The fan chamber in a robot's dust bin has a screwed lid, and the joint must hold about 0.01 bar of suction; 200,000 a year. The rim is 1.85 mm wide. Its outer edge, measured from the robot's centre, runs straight across at x = 75.3, along both sides at y = ±99.7, and round the back on a radius of 144.3 mm, with the front corners cut at 45° from (75.3, ±92.4). The lid's edge stands 0.2 mm further out. Screwed down, lid and rim are 1 mm apart. Cups on the lid, 9.8 mm across, stand at (86.5, ±92) and (135.5, -10). At the back, from y = 7 to 25, an air duct crosses the joint and the lid has its own rib. Air there is filtered and dry.

Three screws on a thin plastic lid can't press hard, so the seal has to be soft. It is foam 1.5 mm thick, squeezed to the 1 mm gap. That is a third of its thickness, enough to take up some warp in lid and rim. The foam must have closed cells: open ones, squeezed so little, let air through.

The strip is 3 mm wide and follows the lid's edge, which makes it easy to place by eye. It overlaps the 1.85 mm rim by about 0.2 mm outside and 0.9 mm inside, so a small error in gluing still leaves the rim covered. More width isn't possible: the cups at y = ±92 come right up to its inner edge.

At the duct the ring is left open from y = 7 to 25, where the lid's rib takes over. The rib closes the opening but doesn't seal it: it stands clear of the rim by nearly 0.5 mm at each side and of the duct by 0.2 mm, about 6 mm² in all. At 0.01 bar that lets in some 0.15 litres of air a second, which costs a little suction but brings in no dust, as this air is already filtered. The outline is flat and the same through its thickness, so it is cut from sheet with a steel-rule die.

The model, in CadQuery:

```python
"""Lid gasket."""

import math
import cadquery as cq

DEEP = 0.6
UNDER = 68
RIM_R = 147
BAY = [(71.5, -94), (81, -103.5), (170, -103.5), (170, 103.5), (81, 103.5), (71.5, 94)]
BIN_GAP = 1.2
DECK_Z = 34
GASKET_T = 1.5
DUCT_Y = (7, 25)


def slope(degrees):
    return math.tan(math.radians(degrees))


def bin_plan(inset, z0, z1):
    """The bin in plan, inset from the edge of its dust tub (2.9 outside the fan chamber's rim)."""
    gap = BIN_GAP - (UNDER - DECK_Z) * slope(DEEP)
    plane = cq.Workplane("XY", origin=(0, 0, z0))
    rim = plane.circle(RIM_R + 0.2 - inset).extrude(z1 - z0)
    return plane.polyline(BAY).close().offset2D(-gap - inset).extrude(z1 - z0).intersect(rim)


duct = cq.Workplane("XY", origin=(135, DUCT_Y[0], -1)).box(
    15, DUCT_Y[1] - DUCT_Y[0], GASKET_T + 2, centered=False
)

gasket = (
    bin_plan(2.7, 0, GASKET_T)
    .cut(bin_plan(5.7, -1, GASKET_T + 1))
    .cut(duct)
)

result = gasket
```
